Where a quadcopter's arm enters the body, a cheek stands upright against the flank of the 20 mm square tube and ties the upper and lower body plates together. Distances run along the arm from the aircraft's centre, heights from the arm's centre line. The plates lie from 10 to 13 mm above and below. Each has a tab 14 mm wide, centred at 122.5 mm, that reaches 3 mm beyond the tube's flank. An M3 cross bolt passes at 121 mm, height zero, and ends in a broaching nut on the cheek's outer face; its knurled shank, 4.7 mm across and 1.5 mm long, is pressed into a 4.2 mm hole. In a hard pull-out a tab pushes up or down, away from the centre line, with about 180 N. The yearly need is 1,200.

A flat plate does this job, and 3 mm is the reach of the tabs, so they end flush with its face. Phenolic laminate has about half the weight of aluminium and takes the nut's knurl. It is drilled and routed, so inside corners have a radius of 1.1 mm.

Two slots of 15.6 x 3.3 mm take the tabs; the extra length clears the round corners. The lobe is 36 mm high, which leaves 4.85 mm of laminate beyond each slot. As a built-in bridge it carries 180 N x 15.6 / 8 = 350 N mm, about 30 MPa in bending. Beside the slots stand 5.2 mm on each side.

The hole for the nut is 4.2 mm. Toward the body a tail 19.4 mm high, low enough to pass between the plates, carries the contact with the tube in to 94 mm. The lobe's outer corners are cut and rounded.

The model, in CadQuery:

```python
"""Root nut cheek."""

import cadquery as cq

PLATE = 3
BAY = 20                        # clear height between the body plates
CUTTER_R = 1.1                  # smallest inside corner of a routed plate
SLOT_W = PLATE + 0.3            # tab slots
SLOT_EXTRA = 1.6                # a slot is longer than its tab by its round corners
PRESS_NUT_HOLE = 4.2
ROOT_BOLT_R = 121
CHEEK_R, CHEEK_LOBE, CHEEK_HIGH, CHEEK_CHAMFER, CHEEK_TAIL_R, CHEEK_TAB = 122.5, 26, 36, 3.5, 94, 14

r0, r1, high, c = CHEEK_R - CHEEK_LOBE / 2, CHEEK_R + CHEEK_LOBE / 2, CHEEK_HIGH / 2, CHEEK_CHAMFER
half = [
    (CHEEK_TAIL_R, BAY / 2 - 0.3), (r0, BAY / 2 - 0.3),
    (r0, high - c), (r0 + c, high), (r1 - c, high), (r1, high - c),
]

slots = (
    cq.Workplane("XY")
    .center(CHEEK_R, 0)
    .rarray(1, BAY + PLATE, 1, 2)
    .rect(CHEEK_TAB + SLOT_EXTRA, SLOT_W)
    .extrude(PLATE)
    .edges("|Z")
    .fillet(CUTTER_R)
)

result = (
    cq.Workplane("XY")
    .polyline(half + [(x, -y) for x, y in reversed(half)])
    .close()
    .extrude(PLATE)
    # corners of the lobe
    .edges("|Z")
    .filter(lambda e: abs(e.Center().y) > BAY / 2)
    .fillet(3)
    # inside corners where the tail meets the lobe
    .edges("|Z")
    .filter(lambda e: abs(e.Center().y) < BAY / 2 and e.Center().x > CHEEK_TAIL_R + 1)
    .fillet(CUTTER_R)
    .cut(slots)
    .faces(">Z")
    .workplane(origin=(ROOT_BOLT_R, 0, PLATE))
    .hole(PRESS_NUT_HOLE)
)
```
